Houses a servo motor's power terminals, in coolant splash. Datum: on a flat pad on the motor, at mid-height and 38.5 from the pad's rear edge; x forward, y down, z outward.
- Screws into the pad: M5 at (-26,±27), (30,±18), and for earth (10,-27.5); M4 at (-6,±24.5) for a terminal block; M2.5 at (9,28), (25,28) for a strip.
- A frame seal lies in the pad, its outer edge 40 from the datum at most.
- Motor leads: grommet for a 20 hole at (21.5,0).
- The block is 30 high; the strip's top is 43 above the floor. Supply screws at x = -12 need 38 mm to the wall for lugs and bending wire.
- Conduit enters from above through a 35 hole.
- A flat lid with foam seal closes the outer end. Its four M4 screws go into two lugs, separate parts that are spot-welded inside the front and rear walls. The closed box may reach z = 105.
- 400 a year.

Coolant finds every seam, so I draw the box in one piece from 1.5 mm DC01 rather than fold and weld four corners. At this depth it takes two draws. Drawing asks for rounds: 15 at the upright corners, 11 round the floor. The floor stays flat to 41 mm from the centre, just past the seal.

The width comes from the wiring. With 104 outside, the wall is 50.5 from the centre, which leaves 38.5 beside the supply's screws. The depth of 76 gives more than 30 above the strip for wires, and the 35 entry sits at z = 45 in the upper wall.

The edge turns outward into a rim 114 square, a seat for the lid's foam that also stiffens the mouth. The screw holes in the floor are 0.5 to 0.6 mm over size. The floor lies on bare metal, so the screws don't clamp through rubber.

The model, in CadQuery:

```python
"""Terminal box."""

import cadquery as cq

CLEAR = {2.5: 3.1, 3: 3.4, 4: 4.5, 5: 5.5, 6: 6.6}
BOX, BOX_H, BOX_T, BOX_CORNER, BOX_EDGE, BOX_FLARE, BOX_RIM = 104, 76, 1.5, 15, 11, 3, 5
ENTRY_D, ENTRY_Z = 35, 45  # for a one-inch conduit fitting
GROMMET_HOLE = 20
LEAD_HOLE_X = 21.5
BOX_SCREWS = [(x, side * y) for x, y in ((-26, 27), (30, 18)) for side in (-1, 1)]
BLOCK_X = -6
BLOCK_FIX = 24.5
EARTH_AT = (10, -27.5)  # on a bare spot of the floor
STRIP_AT = (17, 28)
STRIP_PITCH = 8
PAD_HOLES = {5: [*BOX_SCREWS, EARTH_AT], 4: [(BLOCK_X, side * BLOCK_FIX) for side in (-1, 1)], 2.5: [(STRIP_AT[0] + side * STRIP_PITCH, STRIP_AT[1]) for side in (-1, 1)]}


def rounded_block(side, radius, height, z=0):
    return cq.Workplane("XY", origin=(0, 0, z)).rect(side, side).extrude(height).edges("|Z").fillet(radius)


def box_form(inset):
    """The drawn box's outside (inset 0) or its inside (inset BOX_T), under a slab that begins at the rim."""
    rim = BOX_H - BOX_T + inset
    inner_edges = cq.selectors.BoxSelector((-BOX, -BOX, rim - 0.01), (BOX, BOX, rim + 0.01))
    return (
        rounded_block(BOX - 2 * inset, BOX_CORNER - inset, rim - inset, inset)
        .faces("<Z").edges().fillet(BOX_EDGE - inset)
        .union(rounded_block(3 * BOX, BOX_CORNER, 20, rim))
        .edges(inner_edges).fillet(BOX_FLARE + inset)
    )


box = (
    box_form(0)
    .cut(box_form(BOX_T))
    .intersect(rounded_block(BOX + 2 * BOX_RIM, BOX_CORNER + BOX_RIM, BOX_H))
)
for d, places in PAD_HOLES.items():
    box = box.cut(cq.Workplane("XY").pushPoints(places).circle(CLEAR[d] / 2).extrude(BOX_T))
box = box.cut(cq.Workplane("XY").center(LEAD_HOLE_X, 0).circle(GROMMET_HOLE / 2).extrude(BOX_T))
box = box.cut(cq.Workplane("XZ", origin=(0, -BOX / 2, ENTRY_Z)).circle(ENTRY_D / 2).extrude(-BOX_T))

result = box
```
